- A ram's plunger lifts a toy crane's boom through this piece, which rocks between the boom's two side links.
- Links: inner faces 37.4 mm apart, each with a 3 mm bearing disc. The disc has a cross-shaped hole, arms 10.2 × 3.2 mm, centred on the rocking axis. A 3 mm washer with the same hole goes outside it.
- Rubber bands, 1.4 mm wide, keep the washers on.
- Plunger: thumb disc 18.5 mm across, centred between the links, pressing square to the rocking axis.
- Two clips hold the disc against this piece, one on each side. Each is 3 mm thick with a window 17.2 mm wide; their inner faces are 20 mm apart.
- Load: 24 N.
- 20,000 needed a year; assembled by hand.

The load presses on the middle of a short beam carried at both ends, so one flat plate does it. It is 3 mm MDF, laser cut, and its tabs fit the 3.2 mm cross holes directly.

The body is 37.0 mm long, with 0.4 mm of play between the links, and 20 mm wide, which covers the 18.5 mm thumb disc and fits the distance between the clips. Taken as a point load on supports 40 mm apart, 24 N gives 240 / 30 = 8 MPa, a third of what thin MDF must reach.

The end tabs are 10 mm wide. They pass disc and washer with 0.4 mm of end play, and notches beyond take the bands. The side tabs are 17 mm wide for the clips' windows and have the same notches and heads. All tabs have 0.6 mm lead-ins for small hands.

The model, in OpenSCAD:

```openscad
// Cradle.

$fn = 96;

T = 3;  // thin MDF
GAP = 0.2;  // between plates that move on each other
RUN = 0.4;  // where a cut edge, or the thick sheet, runs on another
LAYER = T + GAP;
TAB_W = 10;
NOTCH = 1;  // depth of the band's seat in each edge of a tab
TAB_HEAD = 1.8;
LEAD = 0.6;  // lead-in at the corners of a tab
BAND_W = 1.4;
JOURNAL_GRIP = 2 * T + RUN;  // journal, end play and washer
MAST_IN = 15.5;
LINK_IN = MAST_IN + LAYER;
CLIP_SPAN = 20;
CLIP_TAB = 17;
eps = 0.01;

// A tab along +y that passes through a plate; beyond it lie the band's notches and a head with lead-in.
module tab(through, width = TAB_W) {
    half = width / 2;
    tip = through + BAND_W + TAB_HEAD;
    side = [
        [half, -eps],
        [half, through],
        [half - NOTCH, through],
        [half - NOTCH, through + BAND_W],
        [half, through + BAND_W],
        [half, tip - LEAD],
        [half - LEAD, tip]
    ];
    polygon(concat(side, [for (i = [len(side) - 1 : -1 : 0]) [-side[i][0], side[i][1]]]));
}

// A tab at each end of span, along y unless turned.
module end_tabs(span, through, width = TAB_W, rotation = 0) {
    for (a = [0, 180])
        rotate(rotation + a)
            translate([0, span / 2])
                tab(through, width);
}

linear_extrude(height = T, center = true) {
    square([CLIP_SPAN, 2 * LINK_IN - RUN], center = true);
    end_tabs(2 * LINK_IN - RUN, JOURNAL_GRIP);
    end_tabs(CLIP_SPAN, T, CLIP_TAB, rotation = 90);
}
```
